The outer half of a rover's rear wheel joins the drive hub to the wheel's round tread. All positions are from the wheel's middle, along the axle outward. The hub's flat face, 35 mm across, stands at 48 mm, with a 9.97 mm sleeve on the axle and five 4 mm pins, 8 mm proud, on a 25 mm circle. The sleeve's 16 mm flange, its inner face at 59.96 mm, holds the wheel on under an M6 screw. A metal hoop, 103.3 mm in inner radius, reaches out to 10 mm and is bonded on. Eight metal treads, evenly spaced, rest at 105.8 mm from the wheel's centre, each held by a 2.9 mm tapping screw that points at the centre from 19° outward of the middle plane. A tab on each tread reaches in through the hoop to 101.8 mm from the axle, and up to 2.8 mm outward. The wheel may reach 65 mm outward. It transmits 28 N m at peak, in sand. Yearly need: two.

Hub disc, spokes and tread are one piece, so no joint lies in the torque's path inside it. For two a year I print it solid in ASA, standing on its flat spokes.

The tread is part of a sphere of 105 mm radius, 2.5 mm thick, ending at 60 mm. Near the middle it steps in to 103.2 mm to carry the hoop, and it stops at 3.5 mm, clear of the treads' tabs. Eight bosses, 9 mm across, give the tread screws depth that the wall lacks.

The hub disc is 40 mm across and 12 mm thick, so that the sleeve's flange nips it by 0.04 mm. A print can be 0.1 mm out, which could leave the wheel loose, so I print the hub's side 0.3 mm over and face the disc to between 12.00 and 12.05 mm. Its 10 mm bore and five 4.1 mm pin holes are drilled and reamed in a jig, because printed holes would not share the load evenly. At 28 N m each pin bears with 448 N, or 14 MPa.

Eight spokes, 7 x 12 mm, run to the wall at about 87 mm. Taken as free at the rim, each sees 40 N × 67 mm = 2.7 N m at the hub, or 28 MPa. Being held at both ends, it sees less.

The model, in CadQuery:

```python
"""Outer shell."""

import math
import cadquery as cq

PILOT = 2.3
PIN_D = 4
PIN_L = 16
PIN_PCD = 25
WHEEL_BORE = 10
LEGS = 5
STAR_T = 12
SHELL_R, SHELL_W, SHELL_T, SPOKES, SPOKE_W, SHELL_HUB = 105, 120, 2.5, 8, 7, 20
BAND_R = 103.3
BAND_W = 20
SHELL_LIP = 3.5
GROUSERS = 8
HELIX = 45
GROUSER_SEAT = 105.8
LUG_ANGLE = 33
LUG_LEAN = 5
BOSS_D = 9
BOSS_L = 9


def on(r, z):
    return math.sqrt(r * r - z * z), z


def lug_latitude():
    """Latitude of a grouser's screw in the outer half shell."""
    helix, angle, lean = (math.radians(a) for a in (HELIX, LUG_ANGLE, LUG_LEAN))
    return math.degrees(math.asin(math.cos(helix) * math.cos(lean) * math.sin(angle) - math.sin(helix) * math.sin(lean)))


def at_lugs(d):
    """Cylinders under the grousers' seats, one for each screw."""
    cylinder = (
        cq.Workplane("XY", origin=(0, 0, GROUSER_SEAT - BOSS_L))
        .circle(d / 2)
        .extrude(BOSS_L)
        .rotate((0, 0, 0), (0, 1, 0), 90 - lug_latitude())
        .val()
    )
    return (
        cq.Workplane("XY")
        .polarArray(0, 180 / GROUSERS, 360, GROUSERS)
        .eachpoint(lambda loc: cylinder.moved(loc), True)
    )


def half_shell():
    rim, inner, band = SHELL_W / 2, SHELL_R - SHELL_T, BAND_W / 2 + 0.1
    return (
        cq.Workplane("XZ")
        .moveTo(*on(inner, band + 6))
        .lineTo(BAND_R - 0.1 - SHELL_T, band - 2)
        .lineTo(BAND_R - 0.1 - SHELL_T, SHELL_LIP)
        .lineTo(BAND_R - 0.1, SHELL_LIP)
        .lineTo(BAND_R - 0.1, band)
        .lineTo(*on(SHELL_R, band))
        .threePointArc(on(SHELL_R, rim / 2), on(SHELL_R, rim))
        .lineTo(on(inner, rim - 1)[0], rim)
        .lineTo(*on(inner, rim - 1))
        .threePointArc(on(inner, rim / 2), on(inner, band + 6))
        .close()
        .revolve(360, (0, 0), (0, 1))
        .union(at_lugs(BOSS_D))
        .cut(at_lugs(PILOT))
    )


SHELL_SEAT = SHELL_W / 2 - STAR_T

# Hub and spokes
seat = cq.Workplane("XY", origin=(0, 0, SHELL_SEAT))
shell = seat.circle(SHELL_HUB).extrude(STAR_T)
bar = seat.rect(2 * SHELL_R, SPOKE_W).extrude(STAR_T)
for k in range(SPOKES // 2):
    shell = shell.union(bar.rotate((0, 0, 0), (0, 0, 1), k * 360 / SPOKES))
ball = cq.Workplane("XY").sphere(SHELL_R - SHELL_T / 2).rotate((0, 0, 0), (0, 0, 1), 180 / SPOKES)
shell = shell.intersect(ball).union(half_shell())

# For the sleeve and the five pins, from the face that lies on the hub
bore = seat.circle(WHEEL_BORE / 2).extrude(STAR_T)
pin_r, pin_depth = (PIN_D + 0.1) / 2, PIN_L / 2 + 0.5
pin_hole = (
    cq.Workplane("XZ")
    .polyline([(0, 0), (pin_r, 0), (pin_r, pin_depth), (0, pin_depth + 0.6 * pin_r)])
    .close()
    .revolve(360, (0, 0), (0, 1))
    .val()
)
pin_holes = seat.polarArray(PIN_PCD / 2, 270, 360, LEGS).eachpoint(lambda loc: pin_hole.moved(loc), True)

result = shell.cut(bore).cut(pin_holes)
```
